- One of two side members of a cantilevered arm; it carries a linear rail on its inner face.
- Datum: inner face, lower edge, at the front of the root block. F is forward, B back, H height.
- Root block: M4 at B26 and B70, 4 mm dowels at B16 and B79, all H5.
- Nose block, F346 to F364: M3 at F351 and F359, H5; 3 mm dowel at F355, H15.
- Rail: 9 mm wide, 340 mm long, F3 to F343, centred at H10, M3 every 20 mm. It must lie straight.
- A motor bridge rests at H40, with M3 screws 4 mm outside the inner face at B40 and B94.
- A bent cover wraps the top outer edge; M3 at F10, F170 and F330, H27.
- Load: 50 N upward at F313, 29 mm inside the inner face, between the two members. The nose block ties them together.
- 150 a year.

Stiffness in the vertical plane decides the section. I take a flat bar of 6061-T6, 8 × 40 mm, sawn to 463 mm. At the root 50 N × 313 mm makes 15.7 N m. With the rail's groove and a screw hole taken off, that is about 8 MPa, and the beam bends about 0.18 mm even if it carries the load alone. The load's line lies 33 mm from the bar's middle, so alone the bar would also twist: 50 N × 33 mm makes 1.65 N m, which turns it about 0.2° and lifts the load another 0.1 mm. The nose block ties the two members together against that twist.

A small rail follows whatever it is screwed to, so I rout a groove 1 mm deep and 9.15 mm wide. The rail is pushed against the lower flank, which sets it straight, and the 0.15 mm of room lies above it. Seventeen M3 threads hold it.

The 4.02 and 3.02 mm reamed holes slide over the dowels and set the angle, so the screws only clamp. The nose screws are countersunk. A 1.5 mm rebate along the top outer edge clears the inside of the cover's bend. The bar is anodised.

The part in CadQuery (millimetres):

```python
"""Left beam. The brief's datum lies at x = -29, y = -30, z = 498; F runs along -y, B along +y and H along +z, and the inner face looks to +x."""

import cadquery as cq

PITCH = {2.5: 0.45, 3: 0.5, 4: 0.7, 5: 0.8, 6: 1, 8: 1.25, 10: 1}
CLEAR = {2.5: 2.9, 3: 3.4, 4: 4.5, 5: 5.5, 6: 6.6, 8: 9}
SINK_RATIO = 2.24  # ISO 10642 head over thread
SLIP = 0.02  # a reamed hole lies so much over a dowel that slides into it
Y_RAIL_LENGTH, Y_RAIL_WIDTH, Y_RAIL_PITCH = 340, 9, 20
RAIL_SEAT, RAIL_ROOM = 1, 0.15  # a small rail is pushed against one flank of its groove, which sets it straight; the room lies at the other
T = 1.5
ARM_Z0 = 498
ARM_H = 40
ARM_Z1 = ARM_Z0 + ARM_H
BEAM_LEFT = -29
BEAM_T = 8
ROOT_DOWEL_D = 4
NOSE_DOWEL_D = 3
NOSE_Y0 = -394
NOSE_Y1 = -376
ARM_END = 69
ROOT_SCREW_YS, ROOT_DOWEL_YS = (-4, 40), (-14, 49)
Y_RAIL_Y = -203
Y_RAIL_Z = 508
Y_BUFFER_Z = 503

# places on the side faces, as (y, z)
LEFT_SCREWS = [(y, Y_BUFFER_Z) for y in ROOT_SCREW_YS]
ROOT_DOWELS = [(y, Y_BUFFER_Z) for y in ROOT_DOWEL_YS]
NOSE_DOWELS = [((NOSE_Y0 + NOSE_Y1) / 2, 513)]
COVER_SCREWS = [(y, 525) for y in (-360, -200, -40)]
RAIL_COUNT = int((Y_RAIL_LENGTH - 10) // Y_RAIL_PITCH) + 1
RAIL_SCREWS = [(Y_RAIL_Y + (k - (RAIL_COUNT - 1) / 2) * Y_RAIL_PITCH, Y_RAIL_Z) for k in range(RAIL_COUNT)]
BRIDGE_SCREWS = [(BEAM_LEFT - BEAM_T / 2, y, ARM_Z1) for y in (10, ARM_END - 5)]


def tapped(d, depth):
    """Blind threads, drilled two pitches deeper."""
    drill = d - PITCH[d]
    bottom = depth + 2 * PITCH[d]
    return (
        cq.Workplane("XZ")
        .polyline([
            (0, 0),
            (d / 2, 0),
            (d / 2, -depth),
            (drill / 2, -depth),
            (drill / 2, -bottom),
            (0, -bottom - 0.3 * drill),  # the drill's point
        ])
        .close()
        .revolve(360, (0, 0), (0, 1))
    )


beam = cq.Workplane("XY", origin=(BEAM_LEFT - BEAM_T, NOSE_Y0, ARM_Z0)).box(
    BEAM_T, ARM_END - NOSE_Y0, ARM_H, centered=False
)

# clears the cover's bend
beam = beam.cut(
    cq.Workplane("XY", origin=(BEAM_LEFT - BEAM_T, NOSE_Y0, ARM_Z1 - T)).box(
        T, ARM_END - NOSE_Y0, T, centered=False
    )
)

# groove of the rail
groove_width = Y_RAIL_WIDTH + RAIL_ROOM
beam = beam.cut(
    cq.Workplane("YZ", origin=(BEAM_LEFT, Y_RAIL_Y, Y_RAIL_Z + RAIL_ROOM / 2))
    .slot2D(Y_RAIL_LENGTH + groove_width, groove_width)
    .extrude(-RAIL_SEAT)
)

# holes through the beam; those for dowels are reamed and slide over dowels pressed into the neighbouring block
beam = (
    beam.copyWorkplane(cq.Workplane("YZ", origin=(BEAM_LEFT, 0, 0)))
    .pushPoints(RAIL_SCREWS + COVER_SCREWS)
    .hole(3)
    .pushPoints(ROOT_DOWELS)
    .hole(ROOT_DOWEL_D + SLIP)
    .pushPoints(NOSE_DOWELS)
    .hole(NOSE_DOWEL_D + SLIP)
    .pushPoints(LEFT_SCREWS)
    .hole(CLEAR[4])
)

# countersunk screws at the nose, from the outer face
outer = cq.Plane(origin=(BEAM_LEFT - BEAM_T, 0, Y_BUFFER_Z), xDir=(0, 1, 0), normal=(-1, 0, 0))
beam = (
    beam.copyWorkplane(cq.Workplane(outer))
    .pushPoints([(NOSE_Y0 + 5, 0), (NOSE_Y1 - 5, 0)])
    .cskHole(CLEAR[3], SINK_RATIO * 3, 90)
)

for place in BRIDGE_SCREWS:
    beam = beam.cut(tapped(3, 8).translate(place))

result = beam
```
